A belt conveyor for 11 kg cartons needs a beam along each side of its belt. With x from the drive shaft's axis, the beam is held by legs at x = 162 and 930 mm, and the idler shaft lies at 1,245 mm. Each shaft's bearing plate bolts to the beam's outer face 55 and 85 mm inward of its shaft, and a tensioning block 115 mm inward of the idler; a guard sleeve, 44 mm across, surrounds each shaft at the beam's ends. A slide bed on the inner face, a skirt below and brackets outside must be movable along the beam when the line changes. Take 300 N down at the idler, from a person leaning on it. The conveyor stands indoors, and 100 beams are needed a year.

Things bolt to three faces and must slide, so I use slotted 40 x 40 mm profile in 6063-T6. Its 8 mm slots take T-nuts anywhere, and the beam needs no drilled hole. It is sawn to 1,185 mm.

The length follows from the shafts. Each end stops 30 mm short of the axis, which leaves 8 mm to the guard sleeve, and the first screw of the bearing plate still has 25 mm of profile beyond it.

The end beyond the second leg is the weak place. With 300 N at the idler, 315 mm out, the moment is 95 N m. A section modulus of about 7,100 mm³ gives 13 MPa. The end sinks about 1.1 mm, counted as a beam resting freely on both legs, and the belt tolerates that.

The model, in FreeCAD:

```python
"""Side beam, drawn about its middle, which lies 622.5 mm from the drive shaft's axis. SIDE_X counts from a point 100 mm inward of that axis."""

import FreeCAD as App
import Part
from FreeCAD import Vector
from math import cos, radians, sin

PROFILE = 40
SLOT = 8
LIP = 4
SLOT_DEPTH = 12.5
CORE = 6.8
SIDE_X = (-70, 1115)


def profile_outline():
    half, points = PROFILE / 2, []
    side = [(half, SLOT / 2), (half - LIP, SLOT / 2), (half - LIP, 9.5), (half - LIP - 3, 9.5), (half - SLOT_DEPTH, SLOT / 2)]
    corner = [(half - 3 + 3 * cos(a), half - 3 + 3 * sin(a)) for a in map(radians, (0, 30, 60, 90))]
    for a in map(radians, (0, 90, 180, 270)):
        points += [(x * cos(a) - y * sin(a), x * sin(a) + y * cos(a)) for x, y in [(x, -y) for x, y in side] + side[::-1] + corner]
    return points


def profile(length):
    """Makes a slotted profile along X, about the origin."""
    points = [Vector(-length / 2, y, z) for y, z in profile_outline()]
    section = Part.Face(Part.makePolygon(points + points[:1]))
    core = Part.makeCylinder(CORE / 2, length, Vector(-length / 2, 0, 0), Vector(1, 0, 0))
    return section.extrude(Vector(length, 0, 0)).cut(core)


def make_side_beam():
    return profile(SIDE_X[1] - SIDE_X[0])


result = make_side_beam()
Part.show(result)
```
